This hollow piece joins a lamp's arm to the swivel housing that rolls about it. Distances run along the axis from where the gland's cone, drawn on toward its apex, is 9.4 mm across; forward is toward the shade.

- Arm: end face 7.9 mm back; M9 × 1 thread 9.5 mm deep, 8 mm drilling 11 mm deep ending in a 118° cone, then a 6.9 mm bore. The joint must tighten to 2.5 N m.
- Gland round it: 9.5 mm bore, 90° cone opening forward to 11.6 mm, rear face 4.4 mm back.
- Housing bore 12.2 mm. A spring stack pushes back with 460 N through a 6 × 12 mm washer, 10.5 mm forward.
- Roll stop: a 3 mm screw in the housing, 8.25 mm forward, its tip 4.5 mm from the axis. Stop at 150° each way.
- Leads in a 4.2 mm sleeve pass through without a sharp edge.
- Bending 2.8 N m at the arm's end; stop torque 2.1 N m.
- It rolls daily, greased. 4,000 a year.

The piece is a rubbing part, a stop and a pipe at once. Brass C360 turns well and runs against the steel gland without seizing; a thin black nickel coat hardly changes the fits.

The head is 12.1 mm across with a 45° flank that fills the gland's cone. Ahead of it a 7.6 mm core clears the stop screw's tip by 0.7 mm, and a lug reaches out to the head's full width. The lug's flanks are offset by the screw's radius, so they meet it flat at 150°. Its roots are rounded to 1.2 mm.

At the back, the tip seats on the drill's cone inside the arm. A 1.5 mm neck, 7.7 mm across, keeps the 9.4 mm collar off the tube's end, so the tip always seats first. That neck is the weakest section: 2.8 N m / 38 mm³ = 74 MPa.

With a round collar the piece couldn't be held for its 2.5 N m: the housing could only drive it through the roll stop, which is meant for 2.1 N m. So the 2 mm of collar behind the gland has two flats, 8 mm across, for a thin spanner, which has 3.5 mm of room between the gland and the tube's end. The flats end at the gland's rear face, so the collar stays round inside the gland. They may lie at any angle to the lug.

The bore is 4.8 mm and opens to 6.2 mm at the tip, where the leads enter. Cut square, its front edge would be sharp where the leads pass out, so it has a 0.5 mm radius. That opens it to 5.8 mm, still inside the washer's 6 mm hole. Milling the lug in time with the thread would not be enough to bring it opposite the stop screw: the start of the arm's thread counts too, and at 1 mm pitch each 0.1 mm in the depth of the seats turns the lug by 36°. So the lug must be milled with the piece tightened in its own arm, and the two kept as a pair. They are unscrewed once more to let the gland on, as its 9.5 mm bore passes neither the head nor the arm's 11.1 mm tube.

CAD program (CadQuery, mm):

```python
"""Tailpiece. The cone that runs in the gland starts at z = 0. The tip is screwed home on its seat in the arm, to 2.5 N m."""

from math import radians, sin, tan
import cadquery as cq

CORE = {2.5: 2.05, 3: 2.5, 4: 3.3, 5: 4.2, 9: 8}  # tap drills
TAIL_THREAD = 9
ARM_DRILL = 11
HOUSING_L = 25.5
GLAND_L = 5.5
GLAND_SEAT = 11.6
COLLAR_D, COLLAR_OUT, NECK_D, NECK_L = 9.4, 2, 7.7, 1.5
HEAD_D, HEAD_T, STEP_D, STEP_H, TAIL_L, TAIL_MOUTH, LEAD_BORE = 12.1, 6, 7.6, 4.5, 8, 6.2, 4.8
STOP_SCREW, STOP_ROOT, ROLL = 3, 1.2, 150  # an M3 screw in the far side meets the tailpiece's lug
COLLAR_FLATS = 8  # for a thin spanner, behind the gland
LEAD_ROUND = 0.5  # radius of the bore's front edge, for the leads
POINT = tan(radians(31))  # slope of a drill's cone
HEAD_BACK = HOUSING_L - GLAND_L + (GLAND_SEAT - COLLAR_D) / 2
COLLAR_L = HOUSING_L + COLLAR_OUT - HEAD_BACK
TAIL_TIP = COLLAR_L + NECK_L + ARM_DRILL + (CORE[TAIL_THREAD] - TAIL_MOUTH) / 2 * POINT

neck, nose = -COLLAR_L - NECK_L, -COLLAR_L - NECK_L - TAIL_L
apex, far = -STOP_SCREW / 2 / sin(radians(ROLL)), HEAD_D * tan(radians(180 - ROLL))

tail = (
    cq.Workplane("XZ")
    .polyline([
        (0, TAIL_MOUTH / 2 - TAIL_TIP), (TAIL_MOUTH / 2, -TAIL_TIP), (NECK_D / 2, (NECK_D - TAIL_MOUTH) / 2 * POINT - TAIL_TIP),
        (NECK_D / 2, nose), (TAIL_THREAD / 2, nose + 0.65), (TAIL_THREAD / 2, neck), (NECK_D / 2, neck), (NECK_D / 2, -COLLAR_L),
        (COLLAR_D / 2, -COLLAR_L), (COLLAR_D / 2, 0), (HEAD_D / 2, (HEAD_D - COLLAR_D) / 2), (HEAD_D / 2, HEAD_T), (0, HEAD_T),
    ])
    .close()
    .revolve(360, (0, 0), (0, 1))
)

# the lug's flanks lie along the stop screw at the ends of the roll
top = cq.Workplane("XY", origin=(0, 0, HEAD_T))
lug = top.polyline([(0, apex), (-far, apex - HEAD_D), (far, apex - HEAD_D)]).close().extrude(STEP_H)
step = (
    top.circle(STEP_D / 2).extrude(STEP_H)
    .union(lug)
    .edges("|Z")
    .edges(cq.selectors.BoxSelector((-STEP_D / 2, -STEP_D / 2, HEAD_T), (STEP_D / 2, -1, HEAD_T + STEP_H)))
    .fillet(STOP_ROOT)
    .intersect(top.circle(HEAD_D / 2).extrude(STEP_H))
)

bore = cq.Workplane("XY", origin=(0, 0, -TAIL_TIP)).circle(LEAD_BORE / 2).extrude(TAIL_TIP + HEAD_T + STEP_H)

# the flats run from the collar's back to the gland's rear face
flats = (
    cq.Workplane("XY", origin=(0, 0, -COLLAR_L))
    .rarray(1, COLLAR_FLATS + COLLAR_D, 1, 2)
    .rect(COLLAR_D, COLLAR_D)
    .extrude(COLLAR_OUT)
)

front = HEAD_T + STEP_H
bore_edge = cq.selectors.BoxSelector((-0.1, -0.1, front - 0.1), (0.1, 0.1, front + 0.1))  # the only edge centred on the axis there

result = tail.union(step).cut(bore).edges(bore_edge).fillet(LEAD_ROUND).cut(flats)
```
